When an inspection robot docks, this part is one pole of its charging port: a sprung 6 mm plunger presses on it with 50 N and passes 10 A at 48 V, landing up to 10 mm off sideways and 5 mm off in height. Two such poles, with plungers 40 mm apart, share an insulator whose oval face is 83 x 25 mm; measured from the part's back, the insulator stands 3.5 mm forward round it and has a wall 6.5 mm thick behind it. The cable's M4 ring lug connects behind that wall, and 200 poles are needed a year.

The plunger may land anywhere within 13 mm sideways and 8 mm in height, counting its own radius. A face of 38 x 22 mm covers that, and its outer end is rounded to follow the insulator's oval. It stops 18 mm inward of the plunger's centre, so 4 mm remain between the poles.

At 4 mm thick it stands 0.5 mm proud of the insulator. A 10 mm post, 8 mm long, comes out 1.5 mm behind the wall, so the lug is pressed on copper and the current need not pass through a screw. A shorter boss takes the M3 screw that holds the part down. Both threads end 1.5 mm below the face, which stays whole.

Copper keeps the joint cool, and nickel plating keeps it from tarnishing. Face, post and boss are milled in one piece; turned half round, it serves as the other pole.

CAD program (build123d, mm):

```python
"""Charge contact."""

from build123d import *

CONTACT_BOSS, CONTACT_POST = (-10, 8, 4), (6, 10, 8)  # place, diameter, length: one is screwed down, the other takes the lead's lug
CUT = Mode.SUBTRACT
CENTRE = ((0, 0),)


def outline(points, on=Plane.XY, rounded=False):
    """A closed sketch. A third number on a point chamfers that corner, or rounds it."""
    with BuildSketch(on) as sketch:
        Polygon(*(p[:2] for p in points), align=None)
        for p in points:
            if len(p) > 2:
                (fillet if rounded else chamfer)(sketch.vertices().sort_by_distance((*p[:2], 0))[0], p[2])
    return sketch.sketch


def prism(points, z0, z1, on=Plane.XY, mode=Mode.ADD):
    extrude(outline(points, on.offset(z0), rounded=True), z1 - z0, dir=on.z_dir, mode=mode)


def rods(d, z0, z1, at=CENTRE, on=Plane.XY, mode=Mode.ADD):
    with BuildSketch(on.offset(z0)) as sketch:
        with Locations(*at):
            Circle(d / 2)
    extrude(sketch.sketch, z1 - z0, dir=on.z_dir, mode=mode)


def holes(d, z0, z1, at=CENTRE, on=Plane.XY):
    rods(d, z0, z1, at, on, CUT)


def contact_face(play=0):
    return [(-18 - play, -11 - play, 1), (20 + play, -11 - play, 10.5), (20 + play, 11 + play, 10.5), (-18 - play, 11 + play, 1)]


with BuildPart() as part:
    prism(contact_face(), 0, 4)
    for (x, d, length), thread in ((CONTACT_BOSS, 3), (CONTACT_POST, 4)):
        rods(d, -length, 0, [(x, 0)])
        holes(thread, -length, 2.5, [(x, 0)])

result = part.part
```
